Anodised aluminium heat sinks stand on a circuit board inside a power supply, and each needs two of these supports so that its weight, 17 g at most with its transistor or diode, does not hang on the thin device leads. The sink is 2 mm thick, its lower edge must stay 3 mm off the board, and it has a 2.6 mm hole 7.5 mm above the board for each support; directly below, the 1.6 mm board has a 2.4 mm hole centred 0.4 mm behind the sink's rear face. There is 4 mm of free depth behind the sink, and with four in each supply the need is 400,000 a year.

Solder does not wet anodised aluminium, so the sink needs a foot of another metal. Tinned steel takes solder, and it conducts far less heat than copper, so the sink draws less heat from the joint.

The tab is a flat 0.8 mm blank, pierced and cut in one stroke of a compound die, which suits 400,000 a year. It needs no bend, because the board's hole lies in line with the sink's rear face.

A 2.6 mm hole takes a 2.5 mm rivet through the sink. From there the 8 mm wide body runs 7.5 mm down to two shoulders, which rest on the board and so hold the sink's edge 3 mm above it. Between them a leg 2 mm wide goes through the board. Its diagonal is √(2² + 0.8²) = 2.15 mm, which passes the 2.4 mm hole. The outer corners have a radius of 0.4 mm, but at the leg's root such fillets would widen it to 2.8 mm and catch on the hole's rim, and the shoulders would stop 0.1 mm above the board. These two inner corners therefore have a radius of 0.1 mm; the diagonal there is √(2.2² + 0.8²) = 2.34 mm, and the shoulders seat. At 3 mm long it stands 1.4 mm out of the far side for the solder.

The model, in CadQuery:

```python
"""Solder tab. The origin is the rivet hole's centre and +X points up, away from the board, whose top is at x = -7.5."""

import cadquery as cq

TAIL = 3
TAB_T = 0.8
TAB_W = 8
TAB_LEG = 2
TAB_R = 0.4
TAB_ROOT_R = 0.1  # the leg's root must pass the board's 2.4 mm hole
RIVET_H = 7.5
RIVET_HOLE = 2.6
TAB_SIDE = [(TAB_W / 2, TAB_W / 2), (-RIVET_H, TAB_W / 2), (-RIVET_H, TAB_LEG / 2), (-RIVET_H - TAIL, TAB_LEG / 2)]
TAB_OUTLINE = TAB_SIDE + [(x, -y) for x, y in reversed(TAB_SIDE)]

tab = (
    cq.Workplane("XY")
    .polyline(TAB_OUTLINE)
    .close()
    .extrude(TAB_T)
    .edges("|Z exc (<X or >Y or <Y)")  # the two inner corners
    .fillet(TAB_ROOT_R)
    .edges("|Z and (<X or >Y or <Y)")
    .fillet(TAB_R)
    .faces(">Z")
    .workplane(origin=(0, 0, TAB_T))
    .hole(RIVET_HOLE)
)

result = tab
```
